- Turned by a belt, this part moves the pusher of a syringe pump through a half nut that can be lifted off by hand.
- Datum: its end away from the pulley, z in mm.
- Half nut: 1/4-20 Acme, 14 long, working between z 13 and 148.
- Plain bushes: bore 4.02 at z 1.9 to 5.9, bore 5.02 at z 159 to 163.
- Thrust bearings 5 x 12 x 4 at z 155 to 159 and 163.3 to 167.3. Before the first come a 1 mm M5 washer and a wave washer; behind the second, an M5 nut, 2.7 thick, and a 1 mm washer.
- Pulley: bore 4, z 171 to 183, with an M3 set screw at z 180.5. Bearings, nut and pulley go on from this end.
- Load: up to 630 N tension and 410 N mm in a stall; 130 N compression when drawing.
- Syringe pressure must not turn it back with the power off.
- Oiled; meets water and ethanol. 3,000 a year.

Thrust bearings, nut and pulley go on from the pulley's end, so the diameters step down that way: 6.35 mm thread, 4.98 mm journal with M5 at its end, 3.98 mm pulley seat. I turn it in 303 stainless, which cuts freely and stands ethanol.

The thread's 1.27 mm lead climbs at about 4 degrees, so it holds as long as friction stays above 0.07. That is to be tested with oil.

A groove 2 mm wide and 4.7 mm across, just below the thread's 4.83 mm core, gives the threading tool its run-out. The 3.98 mm tail lies below the core too, so the tool starts in the clear.

The shoulder at z 153.3 leaves 1.7 mm for washer and wave washer. Both journals run with 0.04 mm of play. A flat on the last 6 mm takes the set screw.

The M5's core is the weakest section in tension: in a stall, 630 / 12.7 = 50 MPa.

The model, in CadQuery:

```python
"""Lead screw."""

from math import radians, tan
import cadquery as cq

SCREW_D, LEAD, THREAD_DEPTH, FLANK, ROOT_FLAT = 6.35, 1.27, 0.76, 14.5, 0.4  # 1/4-20 Acme
SCREW_X, SCREW_L, JOURNAL_D, TAIL_L, THREAD_END, RELIEF_D, RELIEF_W = -104, 183, 4.98, 7, 149, 4.7, 2
SHOULDER, LOCK_THREAD, SEAT_D, FLAT_L, FLAT_H = 153.3, (165.8, 170.8), 3.98, 6, 1.5  # M5 for the nut that takes the thrust
PUSHER_X = -53.5
PUSHER_L = 18.5
NUT_W = 14
NUT_PLAY = 0.1
NUT_X = PUSHER_L - (NUT_W + NUT_PLAY) / 2


def turned(*profile):
    """A body of revolution about Z from (radius, z) corners."""
    return cq.Workplane("XZ").polyline(profile).close().revolve(360, (0, 0), (0, 1))


def flank(height):
    """A point of the thread's groove, so far above its root: radius and half width."""
    return SCREW_D / 2 - THREAD_DEPTH + height, ROOT_FLAT / 2 + height * tan(radians(FLANK))


def thread_turn(*side):
    """One right-hand turn, starting on +X, of a section that has these corners on each side."""
    path = cq.Wire.makeHelix(LEAD, LEAD, side[0][0])
    section = [(r, -w) for r, w in side] + list(side[::-1])
    return cq.Workplane("XZ").polyline(section).close().sweep(path, isFrenet=True)


THREAD_START = TAIL_L - 2 + (PUSHER_X + NUT_X - SCREW_X - TAIL_L + 2) % LEAD  # a groove meets the middle of the nut

r, journal, seat, relief = SCREW_D / 2, JOURNAL_D / 2, SEAT_D / 2, RELIEF_D / 2
screw = turned((0, 0), (seat - 0.3, 0), (seat, 0.3), (seat, TAIL_L), (r, TAIL_L + r - seat), (r, THREAD_END), (relief, THREAD_END),
               (relief, THREAD_END + RELIEF_W), (r, THREAD_END + RELIEF_W), (r, SHOULDER), (journal, SHOULDER), (journal, LOCK_THREAD[1] - journal + seat),
               (seat, LOCK_THREAD[1]), (seat, SCREW_L - 0.3), (seat - 0.3, SCREW_L), (0, SCREW_L))

# flat for the pulley's set screw
screw = screw.cut(
    cq.Workplane("XY", origin=(0, FLAT_H, SCREW_L - FLAT_L)).box(SCREW_D, 1, FLAT_L, centered=(True, False, False))
)

turns = int((THREAD_END + RELIEF_W - 0.43 - THREAD_START) / LEAD)
turn = thread_turn(flank(0), flank(THREAD_DEPTH + 0.1)).solids().val()
grooves = [turn.translate(cq.Vector(0, 0, THREAD_START + i * LEAD)) for i in range(turns)]

# every other turn at a time, so that the turns of one cut don't touch
screw = screw.cut(cq.Workplane("XY").newObject(grooves[::2]), clean=False)
screw = screw.cut(cq.Workplane("XY").newObject(grooves[1::2]))

result = screw
```
